A small motor with a rubber wheel spins the work in a spray booth. This part is the swinging arm that carries the motor under the machine's deck.

- Needed: 60 a year, two per machine.
- Datum: the motor's axis.
- Motor: 2.2 kg, flange 100 mm square and 8 mm thick, bolted from below with four M5 x 14 screws on an 82 mm square.
- Its wheel, 81 mm across, is already on the shaft and goes up through this part. It runs about 115 mm above.
- Pivot: a sprung core 36 mm across, 110 mm from the motor's axis. Its end has two M6 threads at 100 and 120 mm on the line between the axes, and rests on this part's upper face.
- The deck is 2 mm above that face.
- The wheel is pressed on sideways with up to 30 N.

With only 2 mm under the deck, nothing may stand up from this part: no nuts and no screw heads. So the four motor holes are tapped M5 in a 6 mm plate. The 14 mm screws pass the 8 mm flange and end flush, with 1.2 diameters of thread. The pivot's two M6 screws come from below through 6.6 mm holes.

The plate is 185 x 100 mm, as wide as the motor's flange. An 86 mm hole round the motor's axis lets the 81 mm wheel through, so motor and wheel come off as one.

The wheel's push twists the plate with 30 x 0.115 = 3.5 N m. Over the 50 mm between hole and pivot, that moves the wheel by less than 0.1 mm.

S235 is stiff and cheap enough. It is laser cut, with the small holes drilled and tapped, then zinc plated.

The part in CadQuery (millimetres):

```python
"""Spin plate. The origin is a corner of its underside; the motor's axis stands at x = 50, y = 50, and the pivot lies toward +x."""

import cadquery as cq

CLEARANCE = {6: 6.6}
SPIN_DRIVE_SCREWS = [(41, 41), (-41, 41), (-41, -41), (41, -41)]
SPIN_ARM = 110
PIVOT_CORE_SCREWS = [(-10, 0), (10, 0)]
WIDTH, HEIGHT, THICKNESS = SPIN_ARM + 75, 100, 6

middle = HEIGHT / 2

result = (
    cq.Workplane("XY")
    .box(WIDTH, HEIGHT, THICKNESS, centered=False)
    .faces(">Z")
    .workplane(origin=(middle, middle, THICKNESS))
    .pushPoints([(0, 0)])
    .hole(86)
    .pushPoints(SPIN_DRIVE_SCREWS)
    .hole(5)
    .pushPoints([(SPIN_ARM + x, y) for x, y in PIVOT_CORE_SCREWS])
    .hole(CLEARANCE[6])
)
```
